The front of a deep wardrobe drawer closes the drawer box and carries its handle. Taking the middle of its lower edge as datum, the box is 405 mm wide outside with 12 mm sides, and its underside is 23 mm up. Cam bolts join the sides 196.5 mm either side of the middle, 63 and 225 mm up. A 3 mm bottom sheet, 390 mm wide, has its underside 38 mm up and needs support along its front edge. Fronts are stacked at 320 mm pitch, and the bay is 430 mm clear between 15 mm uprights, each shared with a neighbouring door. The handle's fixings are 128 mm apart and take a 100 N tug, and the drawer holds 80 N. Each wardrobe has two, so 20,000 a year are made, all in plain grey.

This board is both the show face and the box's fourth wall, which saves a separate front wall. It is grey-faced 15 mm MDF, finished as bought.

With its band it measures 434 × 317 mm. That laps each upright by 2 mm and leaves 3 mm between stacked fronts. The board itself is sawn 2 mm smaller on every edge.

A groove in the back, 3.5 mm wide and 5 mm deep, holds the bottom sheet's front edge. It is 398 mm long and stops behind the drawer sides, so its ends don't show.

Four 5 mm holes, 12 mm deep, take the bolts. The handle sits 96 mm below the top edge, almost level with the upper two, so a 100 N tug puts about 49 N on each of those. Its two holes go right through at 4.5 mm. All the holes are bored from the back.

The model, in CadQuery:

```python
"""Deep front."""

import cadquery as cq

WIDTH = 1350
BOARD = 15
FRONT_BAND = 2
INNER = WIDTH - 2 * BOARD
BAY = (INNER - 2 * BOARD) / 3
SYSTEM_D = 5
BLIND = 12
DOOR_GAP = 11
OVERLAY = (BOARD - DOOR_GAP) / 2
FRONT_W = BAY + 2 * OVERLAY
DEEP_H = 317
HANDLE_CC = 128
HANDLE_CLEAR_D = 4.5
HANDLE_DROP = 96
BOX_T = 12
BOX_UP = 23
SIDE_ROOM = 12.5
GROOVE_W = 3.5
GROOVE_D = 5
BOX_W = BAY - 2 * SIDE_ROOM
DEEP_BOX_H = 224
BOX_GROOVE_Z = 15
BOX_FIX_LOW, BOX_FIX_TOP = 40, 22
BOTH = (-1, 1)


def box_fix_z(height):
    return BOX_FIX_LOW, height - BOX_FIX_TOP


height = DEEP_H
box_height = DEEP_BOX_H
handle_z = DEEP_H - HANDLE_DROP

result = (
    cq.Workplane("XZ")
    .moveTo(0, height / 2)
    .rect(FRONT_W - 2 * FRONT_BAND, height - 2 * FRONT_BAND)
    .extrude(BOARD)
    .moveTo(0, BOX_UP + BOX_GROOVE_Z + GROOVE_W / 2)
    .slot2D(BOX_W - BOX_T + GROOVE_D, GROOVE_W)
    .cutBlind(GROOVE_D)
    .pushPoints([(s * (BOX_W - BOX_T) / 2, BOX_UP + z) for s in BOTH for z in box_fix_z(box_height)])
    .circle(SYSTEM_D / 2)
    .cutBlind(BLIND)
    .pushPoints([(s * HANDLE_CC / 2, handle_z) for s in BOTH])
    .circle(HANDLE_CLEAR_D / 2)
    .cutBlind(BOARD)
)
```
